The measuring machine's welded stand has two pairs of long rails, one pair above the other, and we need the piece that ties the rails of a pair together. The rails are 76.2 mm square steel tube with 9.5 mm outer corners. Their centre lines are 900 mm apart, which leaves 823.8 mm between the facing sides. The piece meets both at right angles, at the same height, and is welded to them all round, which shuts its ends. The stand is then powder-coated and baked.

Vertical load goes down through posts beside it. What it feels is racking: when the carriage brakes, it pushes the stand sideways with 176 N, up to about 20 N m of bending at each end of this piece. Four per stand, 800 a year.

The load is tiny, so stock and welding settle the section. I use the rails' own tube, 76.2 mm square with 4.76 mm walls: one size to buy, and its sides line up with the rails. With a section modulus of about 28,400 mm³, 20 N m gives under 1 MPa.

It is sawn square to 823.8 mm, with no end machining. Since both tubes are the same height, its top and bottom walls meet the rails' rounded corners, and the welder has to fill a flared groove there.

Welding closes both ends, and the trapped air would blow through the last of the weld and expand again in the paint oven. One 5.5 mm hole through one wall at mid-length lets it out. It sits far from the welded ends, where the bending is greatest.

The model, in CadQuery:

```python
"""Stand cross rail."""

import cadquery as cq

FRAME_X = (300, 1200)
TUBE, TUBE_WALL, TUBE_R = 76.2, 4.76, 9.5

length = FRAME_X[1] - FRAME_X[0] - TUBE

bore = (
    cq.Workplane("XY")
    .rect(TUBE - 2 * TUBE_WALL, TUBE - 2 * TUBE_WALL)
    .extrude(length)
    .edges("|Z")
    .fillet(TUBE_R - TUBE_WALL)
)
tube = (
    cq.Workplane("XY")
    .rect(TUBE, TUBE)
    .extrude(length)
    .edges("|Z")
    .fillet(TUBE_R)
    .cut(bore)
)

# lets the air out while it is welded shut
vent = (
    cq.Workplane("YZ", origin=(TUBE / 2, 0, length / 2))
    .circle(5.5 / 2)
    .extrude(-TUBE_WALL)
)

result = tube.cut(vent)
```
